A micrometer's scale sleeve must stay where the user sets it, yet turn when he uses a spanner. Friction from a small spring between barrel and sleeve is to do this: at least 0.05 N·m of holding torque.

The sleeve's bore is 10.5 mm. Under it the barrel has a pocket 21.5 mm long and 3.5 mm wide, with fully rounded ends. Its flat floor lies 4.1 mm from the common axis. The long side runs along the axis. The floor is only 0.5 mm thick, so keep the total force below 80 N and bear on it near the pocket's ends.

The sleeve is pushed on from the end, over the spring. Oil gets in. The spring moves only when the zero is reset, perhaps a few times a year. Quantity: 4,000 a year.

With so little height, a bowed leaf fits better than a coil. It rests on its two ends and presses the sleeve with its crown.

The leaf is 19 mm long and 3.2 mm wide, so its corners clear the pocket's rounded ends. At 1.6 mm off centre there are 0.90 mm between floor and bore. Strip of 0.76 mm uses most of that and leaves a bow of 0.14 mm as fitted, which is the shape drawn.

When free, the strip is bowed by 9 degrees more, so fitting it flattens the crown by about 0.37 mm. The force is 48 x 206,000 x 0.117 x 0.37 / 19³, about 60 N. The sleeve rubs on the leaf and on the barrel opposite: with a friction of 0.1 that holds 2 x 0.1 x 60 x 5.25 = 63 N·mm. Bending stress is 60 x 19 / 4 / 0.308 = 925 MPa, so it has to be spring steel. It is cut from strip, formed and tumbled.

CAD program (OpenSCAD, mm):

```openscad
// Barrel spring.

$fn = 96;

BARREL_D = 10.5;
LEAF_L = 19;
LEAF_W = 3.2;
LEAF_T = 0.76;
POCKET_FLOOR = 4.1;
LEAF_RISE = sqrt(pow(BARREL_D, 2) - pow(LEAF_W, 2)) / 2 - POCKET_FLOOR - LEAF_T;
LEAF_R = pow(LEAF_L, 2) / (8 * LEAF_RISE);

half = LEAF_L / 2 / LEAF_R * 180 / PI;
steps = 48;

// Points of an arc about the leaf's centre of curvature, angles from vertical
function arc(r, from, to) = [
    for (i = [0:steps])
        let (a = from + (to - from) * i / steps)
        [r * sin(a), LEAF_RISE - LEAF_R + r * cos(a)]
];

module leaf() {
    under = arc(LEAF_R, -half, half);
    over = arc(LEAF_R + LEAF_T, half, -half);

    rotate([90, 0, 0])
        linear_extrude(height = LEAF_W, center = true)
            polygon(concat(under, over));
}

leaf();
```
